- Carry and protect the navigation and safety scanner on the nose of a driverless forklift.
- Datum: the base plate's top and the scanner's back face.
- Scanner: 1.3 kg, 124 wide, 116 deep, 176 high. Its back has four M5 threads, at ±40 and heights 50 and 90, and a 15 mm plug at height 28.
- Nothing may stand in front of or beside the window band, at height 112 to 136.
- The truck's nose panel begins 8 behind the scanner's back. A slot under it, 164 wide, is open up to 8 above the base plate. In the middle, 60 wide, it is open up to 42, for the plug and its lead.
- The base plate has two M6 threads, 22 behind the datum and 68 either side of centre. They are reached from inside the nose.
- Someone may lean on it: 300 N at the front edge.
- 100 a year, indoors.

Only 8 mm are free behind the scanner and 8 under the panel, which points to sheet metal. I use 4 mm S235, cut by laser and bent twice: a foot that slips through the slot, a wall behind the scanner and a roof over it. The sides stay open for the scan.

The roof's underside is at 184, 8 above the scanner's head, and its front edge ends flush with the scanner. A lean of 300 N there bends the roof at the wall with 300 × 116 = 35 N m. At 160 wide the modulus is 427 mm³, so the stress is 82 MPa.

Large 72 mm radii round off the front corners, where people pass.

The wall has four 5.5 holes for the scanner and an 18 mm one for its plug. The foot has two 7 mm holes. Scanner and guard can be joined on the bench and go on as one unit.

The part in CadQuery (millimetres):

```python
"""Scanner guard. It carries the scanner; its foot is screwed down from above, inside the nose.

The origin is the truck's, on the floor, and +x points forward: the scanner's back is at x = 1262, the base plate's top at z = 60.
"""

import cadquery as cq
from cadquery.selectors import NearestToPointSelector as Nearest

SIDES = (-1, 1)
CLEAR = {3: 3.4, 4: 4.5, 5: 5.5, 6: 6.6, 8: 9, 10: 11, 12: 13.5, 16: 17.5}  # ISO 273 medium
BASE_Z = 40
BASE_T = 20
FLOOR = BASE_Z + BASE_T
LEAD_WAY = 18
SCANNER_X = (1262, 1378)
GUARD_Z = 248
GUARD_T = 4
SCANNER_FEET, GUARD_SCREWS, SCANNER_LEAD_Z = [(1240, s * 68) for s in SIDES], [(s * 40, z) for s in SIDES for z in (110, 150)], 88

(back, tip), heel = SCANNER_X, SCANNER_FEET[0][0] - 10

# The bent sheet: foot, upright and top
part = (
    cq.Workplane("XZ")
    .polyline([
        (heel, FLOOR),
        (back, FLOOR),
        (back, GUARD_Z - GUARD_T),
        (tip, GUARD_Z - GUARD_T),
        (tip, GUARD_Z),
        (back - GUARD_T, GUARD_Z),
        (back - GUARD_T, FLOOR + GUARD_T),
        (heel, FLOOR + GUARD_T),
    ])
    .close()
    .extrude(80, both=True)
)

# Bends, inside and outside
part = (
    part
    .edges(Nearest((back - GUARD_T, 0, FLOOR + GUARD_T)) + Nearest((back, 0, GUARD_Z - GUARD_T)))
    .fillet(GUARD_T)
    .edges(Nearest((back, 0, FLOOR)) + Nearest((back - GUARD_T, 0, GUARD_Z)))
    .fillet(2 * GUARD_T)
)

# Rounded front corners of the top
part = part.edges("|Z and >X").fillet(72)

# Guard screws and the scanner's lead, through the upright
part = (
    part
    .copyWorkplane(cq.Workplane("YZ", origin=(back, 0, 0)))
    .pushPoints(GUARD_SCREWS)
    .hole(CLEAR[5], GUARD_T)
    .copyWorkplane(cq.Workplane("YZ", origin=(back, 0, 0)))
    .pushPoints([(0, SCANNER_LEAD_Z)])
    .hole(LEAD_WAY, GUARD_T)
)

# Screws through the foot
part = (
    part
    .copyWorkplane(cq.Workplane("XY", origin=(0, 0, FLOOR + GUARD_T)))
    .pushPoints(SCANNER_FEET)
    .hole(7, GUARD_T)
)

result = part
```
